Under one end of a chain loop of seedling cups, a single part has to hold several things in place. Datum: the loop sprocket's axis, x to the right, y forward.
- It lies on two steel tubes that run along x: 40 mm wide at y = 0, and 25 mm wide at y = 123.
- On top it carries two 6 mm guide wires, which cross at y = +-105 and +-176.
- The sprocket's post stands on the axis. Its M12 bolt comes from below and needs 2 mm of movement each way, to tighten the chain.
- A planter's spring hooks in at (0, -82) and pulls down with about 60 N.
- A hand lever turns below it on an M6 screw at (15, -165). Its 10 mm rod points along x and must stop at 30 degrees each way.
- A slide 12 mm wide is set along the outer wire, at y = -185. Its M5 screw moves from x = -100 to -21.
- Outdoors. 300 a year.

All these points lie in one plane and the loads are small, so one laser-cut plate of 6 mm S235 does the work of several brackets. It is welded to the tubes and the wires to it. One cut also fixes every hole against the others.

The body is a strip of 50 x 368 mm. It ends 5 mm beyond the outer wires, which leaves room for their welds. The outer wire at y = -176 is welded on its inner side only: the slide runs 0.2 mm beside its outer side, and a bead there would block it. The hole on the axis is 16 mm, so the M12 bolt can shift 2 mm each way. A 5 mm hole takes the spring's hook.

Round the lever's screw the strip swells to a disc of 32 mm radius. Two 5 mm holes there, 24 mm from the pivot, take pins that stop the rod at 30 degrees.

For the slide, a tongue 22 mm wide reaches out to x = -110. Its slot is 5.5 mm wide and 78.5 mm between centres, which gives the screw its 79 mm.

The model, in FreeCAD:

```python
"""Right rail carrier."""

import FreeCAD as App
import Part
from FreeCAD import Vector
from math import asin, cos, degrees, pi, radians, sin

SIDES = (-1, 1)  # left, right
CLEAR = {4: 4.5, 5: 5.5, 6: 6.6, 8: 9, 10: 11, 12: 13.5}  # clearance holes, ISO 273 medium


def polar(r, angle, about=(0, 0)):
    return (about[0] + r * cos(radians(angle)), about[1] + r * sin(radians(angle)))


def less(a, b):
    return tuple(u - v for u, v in zip(a, b))


CHAIN_10B = {"pitch": 15.875, "roller": 10.16, "inner": 9.65, "height": 14.7, "plate": 1.7, "pin": 5.08}
SPRING_X = 357
SPRING_TOP = -217
LOOP_Y, CUPS, CUP_LINKS, CUP_TEETH, CUP_OFFSET = -135, 26, 5, 40, 39.5
LOOP_X = (CUPS * CUP_LINKS - CUP_TEETH) * CHAIN_10B["pitch"] / 4
CARRIER_T = 6
RAIL_WIRE = 6
RAIL_SPREAD = 35.5
RELEASE = (124, 12)
RELEASE_SCREW = 104
RELEASE_RANGE = {1: (153, 232), -1: (-244, -165)}
ROD_D = 10
DEPTH_PIN = (372, -300)
DEPTH_SWING = 30


def pitch_radius(chain, teeth):
    return chain["pitch"] / 2 / sin(pi / teeth)


CUP_R = pitch_radius(CHAIN_10B, CUP_TEETH) + CUP_OFFSET


def oblong(x0, x1, y0, y1, thickness, r=3):
    box = Part.makeBox(x1 - x0, y1 - y0, thickness, Vector(x0, y0, 0))
    return box.makeFillet(r, [e for e in box.Edges if e.BoundBox.ZLength > thickness / 2])


def disc(x, y, r, thickness):
    return Part.makeCylinder(r, thickness, Vector(x, y, 0))


def slot_cutter(x, y, length, width, thickness):
    a, r = length / 2, width / 2
    p1, p2 = Vector(x - a, y - r, 0), Vector(x + a, y - r, 0)
    p3, p4 = Vector(x + a, y + r, 0), Vector(x - a, y + r, 0)
    wire = Part.Wire([
        Part.LineSegment(p1, p2).toShape(),
        Part.Arc(p2, Vector(x + a + r, y, 0), p3).toShape(),
        Part.LineSegment(p3, p4).toShape(),
        Part.Arc(p4, Vector(x - a - r, y, 0), p1).toShape(),
    ])
    return Part.Face(wire).extrude(Vector(0, 0, thickness))


def plate(shape, thickness, holes=(), slots=()):
    """Flat stock on z = 0. holes: (x, y, d); slots: (x, y, length between centres, width)."""
    for x, y, d in holes:
        shape = shape.cut(disc(x, y, d / 2, thickness))
    for x, y, length, width in slots:
        shape = shape.cut(slot_cutter(x, y, length, width, thickness))
    return shape


STUB_SLEEVE = (20, 2)
CARRIER_Y = CUP_R + RAIL_SPREAD + 8
DEPTH_STOPS = [polar(24, k * (DEPTH_SWING + degrees(asin((ROD_D + 5) / 2 / 24))), DEPTH_PIN) for k in SIDES]
RELEASE_Y = {k: -CUP_R - k * (RAIL_SPREAD + RAIL_WIRE / 2 + 0.2 + RELEASE[1] / 2) for k in SIDES}  # beside each rail


def release_tongue(k, root, origin):
    """The strip under a release slide, and the slot for its screw."""
    near, far = [x + RELEASE_SCREW - origin for x in RELEASE_RANGE[k]]
    tongue = oblong(near - 10, root - origin, RELEASE_Y[k] - 11, RELEASE_Y[k] + 11, CARRIER_T, 4)
    return tongue, ((near + far) / 2, RELEASE_Y[k], far - near - 0.5, CLEAR[5])


def rail_carrier(s):
    """Carries both rails at a sprocket; the balance spring hooks into it. The right one has the depth lever's quadrant."""
    shape = oblong(-25, 25, -CARRIER_Y, CARRIER_Y, CARRIER_T, 6)
    holes = [(0, 0, STUB_SLEEVE[0] - 2 * STUB_SLEEVE[1]), (s * (SPRING_X - LOOP_X), SPRING_TOP - LOOP_Y, 5)]
    origin = (LOOP_X, LOOP_Y)
    if s < 0:
        return plate(shape, CARRIER_T, holes)
    tongue, slot = release_tongue(1, LOOP_X + 10, LOOP_X)
    holes += [(*less(DEPTH_PIN, origin), 6), *[(*less(p, origin), 5) for p in DEPTH_STOPS]]
    pin = less(DEPTH_PIN, origin)
    quadrant = disc(*pin, 32, CARRIER_T)
    quadrant.rotate(Vector(*pin, 0), Vector(0, 0, 1), 180)  # keeps the cylinder's seam inside the carrier
    shape = shape.multiFuse([tongue, quadrant]).removeSplitter()
    return plate(shape, CARRIER_T, holes, [slot])


result = rail_carrier(1)
Part.show(result)
```
